- One eighth of the inner running rail of a circular camera track. Eight make a ring of 820 mm radius on the rail's centre line.
- Two sets of four 70 mm urethane wheels run on it, at 45° on either side of its top. They are set for a round rail 25 mm across.
- Three feet hold it from below, each by an M5 screw on the rail's centre line: one in the middle, and one 14.25 mm from each joint.
- A round plug, turned to suit the rail, lines up each joint from inside. It is fixed at one end of this rail, where the foot's screw goes into it.
- Loads: up to 35 N from each set of wheels, and 800 N when someone treads midway between feet, which are 306 mm apart.
- Indoors, handled often; the wheels must not wear its surface off.
- 2,400 a year.

Treading sets the strength: 800 N on a 306 mm span gives 61 N m. A 25 x 1.2 mm tube has a section modulus of 510 mm³, so it sees 120 MPa, and 304 stainless yields at about 205 MPa. Stainless also needs no coating under the wheels, so it is only polished.

The tube is rolled to radius. At 820 mm the outer fibre stretches by 12.5 / 820 = 1.5%, which a thin wall takes without a kink.

A 1.2 mm wall holds only one and a half turns of an M5 thread. Two of the three holes in the underside are therefore 7 mm, for blind rivet nuts. The third is 5.5 mm, a clearance hole, as its screw threads into the plug. All three pierce the lower wall only, so the running surface stays whole. Each end stops 0.1 mm short of its joint, so that neighbouring rails don't hold the feet apart.

The part in build123d (millimetres):

```python
"""Inner rail."""

import math
from build123d import *

CLEAR = {3: 3.4, 4: 4.5, 5: 5.5, 6: 6.6, 8: 9}
SECTIONS = 8
SECTION_ANGLE = 360 / SECTIONS
INNER_R = 820
RAIL_D = 25
RAIL_WALL = 1.2
RAIL_GAP = 0.2
RIVET_HOLE = 7
BLOCK_W = 27
TIE_T = 1.5
END_BLOCK_Y = (BLOCK_W + TIE_T) / 2
HANGING = (Align.CENTER, Align.CENTER, Align.MAX)


def rail_trim(radius):
    """Degrees by which a rail stops short of each joint."""
    return math.degrees(RAIL_GAP / 2 / radius)


def foot_places(radius):
    """The feet at the start, middle and end of a rail, on its centre line; the end ones stand square to their joints."""
    spots = (0, END_BLOCK_Y), (SECTION_ANGLE / 2, 0), (SECTION_ANGLE, -END_BLOCK_Y)
    return [Rot(0, 0, turn) * Pos(math.sqrt(radius**2 - y**2), y) for turn, y in spots]


def rail_holes(radius):
    """Place and diameter of the holes in a rail's underside: two for rivet nuts, and one over which the joiner is tapped."""
    return [(place.position, d) for place, d in zip(foot_places(radius), (RIVET_HOLE, RIVET_HOLE, CLEAR[5]))]


radius = INNER_R

with BuildPart() as arc:
    with BuildSketch(Plane.XZ.rotated((0, 0, rail_trim(radius)))):
        with Locations((radius, 0)):
            Circle(RAIL_D / 2)
            Circle(RAIL_D / 2 - RAIL_WALL, mode=Mode.SUBTRACT)
    revolve(axis=Axis.Z, revolution_arc=SECTION_ANGLE - 2 * rail_trim(radius))
    for place, d in rail_holes(radius):
        with Locations(place):
            Cylinder(d / 2, RAIL_D, align=HANGING, mode=Mode.SUBTRACT)

result = arc.part
```
